- This shaft joins the two lifting chains of a palletizer, so that one gear unit raises both sides of the carriage together.
- Datum: machine's middle, along the shaft's axis.
- Bearings: middles at ±791 mm. Chain wheels: teeth at ±733 mm, pitch radius 58 mm, hubs reaching about 29 mm further inward. Each wheel has a tooth in line with its keyway. Wheels and bearings come in any standard bore up to 40 mm.
- Gear unit: hollow shaft, bore 40 mm for a 12 x 8 mm key, from -821 to -971 mm; it must be retained from the left end.
- An encoder's stub with an M10 thread screws into the right end at +830 mm.
- Load: 4.1 kN in each chain, 480 N·m from the gear unit.
- The two chains may differ by 2 mm at most under load.
- Indoor, inside a covered beam; 20 a year.

Twist sets the least diameter, the gear unit's bore the one chosen. Half the torque, 240 N·m, crosses 1,466 mm between the wheels. A 40 mm shaft turns about 1°, which is 1 mm at the chain; 35 mm would give 1.7 mm and still pass, 30 mm would give 3.2 mm and miss the limit. Since the gear unit's bore is 40 mm, a shaft of that size stays plain for its whole 1,795 mm, where a 35 mm one would need a thicker end.

Ground h6 C45 bar is sawn to length, so bearing seats need no turning. The highest stress is at the left wheel's keyway. On the 35 mm circle left beside the slot, bending (4.1 kN x 58 mm) and torsion each give about 57 MPa, together some 115 MPa.

All three keyways are milled in one setting and lie in line: two of 36 mm under the wheels' hubs and one of 100 mm in the gear unit. This puts the wheels' teeth in phase. An M16 thread, 32 mm deep, holds the gear unit; M10, 20 mm deep, takes the encoder stub. Both ends have a 0.4 mm chamfer.

CAD program (FreeCAD, mm):

```python
"""Top shaft."""

import math
import FreeCAD as App
import Part
from FreeCAD import Vector

PITCH = {4: 0.7, 5: 0.8, 6: 1.0, 8: 1.25, 10: 1.5, 12: 1.75, 16: 2.0}  # ISO 261 coarse
DRILL_POINT = math.tan(math.radians(31))  # the cone of a 118 degree drill, in radii
KEY = {40: (12, 8, 5), 25: (8, 7, 4)}  # DIN 6885 by shaft: width, height, depth in the shaft
KEY_GRIP = 0.02  # off the width of a P9 keyway
SLIP = 0.02  # off the shafts that slip into bought hubs and bearings
COLUMN_X = 630
COLUMN_W = 150
COLUMN_OUT = COLUMN_X + COLUMN_W
SHAFT_D = 40
SHAFT_X = (-965, 830)
SHAFT_CHAMFER = 0.4
LIFT_CHAIN_X = 733
LIFT_HUB, LIFT_KEY, GEAR_KEY = 15, 36, 100  # LIFT_HUB: from the teeth to the key's middle and the set screw
INSERT_OUT = 41
ARM_T = 8
GEAR_X = -(COLUMN_OUT + INSERT_OUT + ARM_T)
GEAR_W = 140
RIGHT = Vector(1, 0, 0)


def tap(size, start, depth):
    """A blind thread, with the tap drill's hole three pitches deeper."""
    pitch = PITCH[size]
    core, end = round(size - pitch, 1) / 2, abs(depth) + 3 * pitch
    way = RIGHT * math.copysign(1, depth)
    mouth = Vector(start, 0, 0)
    thread = Part.makeCylinder(size / 2, abs(depth), mouth, way)
    drill = Part.makeCylinder(core, end, mouth, way)
    point = Part.makeCone(core, 0, core * DRILL_POINT, mouth + way * end, way)
    return [thread, drill, point]


def slot(length, width, middle, z):
    r = width / 2
    x = length / 2 - r
    a, b = Vector(middle - x, -r, z), Vector(middle + x, -r, z)
    c, d = Vector(middle + x, r, z), Vector(middle - x, r, z)
    return Part.Face(Part.Wire([
        Part.LineSegment(a, b).toShape(),
        Part.Arc(b, Vector(middle + length / 2, 0, z), c).toShape(),
        Part.LineSegment(c, d).toShape(),
        Part.Arc(d, Vector(middle - length / 2, 0, z), a).toShape(),
    ]))


def keyway(shaft, middle, length):
    """A round-ended keyway to cut into the top of a shaft along x."""
    width, _, depth = KEY[shaft]
    floor = shaft / 2 - depth
    return slot(length, width - KEY_GRIP, middle, floor).extrude(Vector(0, 0, shaft - floor))


TOP_KEYWAYS = [(LIFT_CHAIN_X - LIFT_HUB, LIFT_KEY), (LIFT_HUB - LIFT_CHAIN_X, LIFT_KEY), (GEAR_X - GEAR_W / 2, GEAR_KEY)]


def make_top_shaft():
    shaft = Part.makeCylinder((SHAFT_D - SLIP) / 2, SHAFT_X[1] - SHAFT_X[0], Vector(SHAFT_X[0], 0, 0), RIGHT)
    rims = [e for e in shaft.Edges if isinstance(e.Curve, Part.Circle)]
    shaft = shaft.makeChamfer(SHAFT_CHAMFER, rims)
    for middle, length in TOP_KEYWAYS:
        shaft = shaft.cut(keyway(SHAFT_D, middle, length))
    for tool in tap(16, SHAFT_X[0], 32) + tap(10, SHAFT_X[1], -20):
        shaft = shaft.cut(tool)
    return shaft


result = make_top_shaft()
Part.show(result)
```
